A flail rotor is a steel tube, 80 mm outside and 72 mm inside, with a 35 mm shaft stub in each end. One disc at the tube's mouth holds the stub already. I want a second support deeper inside, so the stub can't rock. Two per rotor, so 600 a year.

Datum is the disc's mid-plane, 94 mm inward of the other disc. The stub ends 12 mm further in. Stub and disc go into the tube together from its mouth, and after that the place can be reached only through four 12 mm holes in the tube's wall, evenly spaced on the datum. The discs at the tube's ends are welded to it later, and air heated inside must get out through the 5 mm hole that each of them has.

The rotor turns at 2,810 rpm with 28 N m. Belt pull puts about 0.5 kN across this disc, and stones add shocks.

The four holes in the tube suggest plug welds, so the disc's rim must lie right behind them. I make it 12 mm thick, as wide as the holes. If the rim took all 28 N m, each plug would carry under 200 N, about 2 MPa; the rest is reserve for stones.

The outside is 71.8 mm, which slides in the 72 mm tube with 0.1 mm all round, and its leading edge is chamfered. The 35.1 mm bore fits the stub, to which the disc is welded before they go in.

A 5 mm hole, 27 mm off the axis, lets hot air past while the ends are welded. S235 welds without preheating. Turning from bar gives bore and rim a common axis, which helps the balance.

The model, in FreeCAD:

```python
"""Inner disc."""

import FreeCAD as App
import Part
from FreeCAD import Vector

TUBE_D = 80
TUBE_WALL = 4
INNER_DISC_T = 12
DISC_FIT, DISC_BORE, DISC_VENT_R, DISC_VENT_D = TUBE_D - 2 * TUBE_WALL - 0.2, 35.1, 27, 5


def turned(section):
    """A round piece about z from its half section (radius, z)."""
    points = [Vector(r, 0, z) for r, z in section]
    face = Part.Face(Part.makePolygon(points + points[:1]))
    return face.revolve(Vector(0, 0, 0), Vector(0, 0, 1), 360)


INNER_SECTION = [(DISC_FIT / 2 - 1, -INNER_DISC_T / 2), (DISC_FIT / 2, 1 - INNER_DISC_T / 2), (DISC_FIT / 2, INNER_DISC_T / 2)]

disc = turned([(DISC_BORE / 2, -INNER_DISC_T / 2), *INNER_SECTION, (DISC_BORE / 2, INNER_DISC_T / 2)])
# vents the tube for welding
vent = Part.makeCylinder(DISC_VENT_D / 2, INNER_DISC_T + 2, Vector(DISC_VENT_R, 0, -INNER_DISC_T / 2 - 1))

result = disc.cut(vent)
Part.show(result)
```
